The gland closes one end of a hydraulic cylinder, guides the rod and stops the piston. Its piston stop is the datum; distances run outward.

- Barrel bore 50.8 mm, ending at 38 mm. A 7 mm oil hole at 7 mm must stay open; the bore is relieved up to 13.8 mm, and again from 20.9 mm, where the lock ring's groove begins with a ramp.
- Rod: 27 mm, chromed.
- Lock ring: an open ring, 332° of a circle, of 3 mm round wire at 26 mm, on a 50.8 mm centreline, half in the barrel. The gland must keep it from collapsing, yet slide 20 mm inward to let it in, and return by hand.
- Thrust: 42 kN, 62.8 kN at proof.
- Bought rings: O-ring 45.69 × 2.62 mm with backup; U-cup 1-1/16 × 1-5/16 × 1/4 in; type D wiper; 1/16 in thick wear ring beyond the lock ring; spiral ring for a 1-7/8 in shaft, against the barrel's end.
- A lever comes to 46.5 mm. Mud and rain.
- 4,000 a year.

Because the gland must slide in past its place, nothing on it exceeds 50.72 mm. Ductile iron bar lets the rod run directly in a 27.1 mm bore, and bore, grooves and outside are all turned.

The 40 mm nose is 10.5 mm long, which leaves a 5.4 mm ring of oil at the port. The O-ring groove runs from 14.8 to 19.25 mm, in the full bore between the two reliefs, and squeezes the cord by 20%.

A round seat fits the lock wire. Thrust on 189 mm² gives 222 MPa, and 333 MPa at proof, against 379 MPa yield for 80-55-06 iron. The 47.6 mm neck passes inside the ring with 0.1 mm a side and shuts it in its groove. A 25 degree cone between neck and seat is too steep to wedge, so the gland comes home by hand.

The neck also carries the wear ring and, at 38.1 mm, the spiral ring's groove. The U-cup sits inside the wiper, and the gland ends at 41.5 mm.

The model, in FreeCAD:

```python
"""Gland. Nowhere larger than the bore, so it can be pushed in clear of the lock ring. The nose leaves the port open; the round seat bears on the ring."""

from math import cos, radians, sin, sqrt, tan
import FreeCAD as App
import Part
from FreeCAD import Vector

STROKE = 70  # of the rod
BARREL_END = 156  # this and the places named _AT count from the cylinder's middle, not from the gland
BORE = 50.8
SEAM = 10  # the cylinder's middle to the weld at the barrel's inner end
LOCK_DEPTH = 12
LOCK_WIRE = 3
SPIGOT_L = 8
EDGE = 0.5
PISTON_L = 30
GLAND_L, GLAND_BORE, GLAND_FIT = 41.5, 27.1, 0.08
NOSE_D, NOSE_L = 40, 10.5
NECK_D = 47.6  # 1-7/8 in; it stands inside the lock ring, with play, and keeps it in its groove
SEAT_ANGLE = 25  # the cone from the neck to the round seat, too steep to wedge in the lock ring
STATIC_GROOVE = (46.6, 14.8, 4.45)  # AS568-133 with one backup ring
CUP_GROOVE = (33.35, 24, 6.9)
WIPER_GROOVE, WIPER_LIP_D = (36.5, 34.5, 4.75), 33.2  # housing of a 1-1/16 in type D snap-in wiper
RETAINER_GROOVE = (44.9, 38.1, 1.75)  # heavy spiral retaining ring for a 1-7/8 in shaft
PISTON_AT = SEAM + SPIGOT_L
SHOULDER_AT = PISTON_AT + PISTON_L
GLAND_AT = SHOULDER_AT + STROKE
LOCK_AT = BARREL_END - LOCK_DEPTH
GLAND_D = BORE - GLAND_FIT
LOCK_Z = LOCK_AT - GLAND_AT
SEAT_D = BORE - LOCK_WIRE * cos(radians(SEAT_ANGLE))
SEAT_Z = LOCK_Z - LOCK_WIRE / 2 * sin(radians(SEAT_ANGLE))
NECK_Z = SEAT_Z + (SEAT_D - NECK_D) / 2 / tan(radians(SEAT_ANGLE))


def groove_ring(groove, from_d):
    """The ring that a groove takes out of the gland."""
    floor_d, start, width = groove
    base = Vector(0, 0, start)
    outer = Part.makeCylinder(max(floor_d, from_d) / 2, width, base)
    inner = Part.makeCylinder(min(floor_d, from_d) / 2, width, base)
    return outer.cut(inner)


bore, nose, body, neck = GLAND_BORE / 2, NOSE_D / 2, GLAND_D / 2, NECK_D / 2
lip, wiper_z = WIPER_LIP_D / 2, WIPER_GROOVE[1]

# the round seat follows the lock wire from the body to the cone
wire_r = LOCK_WIRE / 2
seat_start = Vector(body, 0, LOCK_Z - sqrt(wire_r**2 - (BORE / 2 - body) ** 2))
seat_mid = Vector(BORE / 2 - wire_r * cos(radians(45)), 0, LOCK_Z - wire_r * sin(radians(45)))
seat_end = Vector(SEAT_D / 2, 0, SEAT_Z)

below_seat = Part.makePolygon([
    Vector(bore + EDGE, 0, 0),
    Vector(nose - EDGE, 0, 0),
    Vector(nose, 0, EDGE),
    Vector(nose, 0, NOSE_L),
    Vector(body - EDGE, 0, NOSE_L),
    Vector(body, 0, NOSE_L + EDGE),
    seat_start,
])
seat = Part.Arc(seat_start, seat_mid, seat_end).toShape()
above_seat = Part.makePolygon([
    seat_end,
    Vector(neck, 0, NECK_Z),
    Vector(neck, 0, GLAND_L - EDGE),
    Vector(neck - EDGE, 0, GLAND_L),
    Vector(lip, 0, GLAND_L),
    Vector(lip, 0, wiper_z),
    Vector(bore, 0, wiper_z),
    Vector(bore, 0, EDGE),
    Vector(bore + EDGE, 0, 0),
])
profile = Part.Face(Part.Wire(below_seat.Edges + [seat] + above_seat.Edges))

gland = profile.revolve(Vector(0, 0, 0), Vector(0, 0, 1), 360)
gland = gland.cut(groove_ring(STATIC_GROOVE, GLAND_D))
gland = gland.cut(groove_ring(RETAINER_GROOVE, NECK_D))
gland = gland.cut(groove_ring(CUP_GROOVE, GLAND_BORE))
gland = gland.cut(groove_ring(WIPER_GROOVE, GLAND_BORE))

result = gland.removeSplitter()
Part.show(result)
```
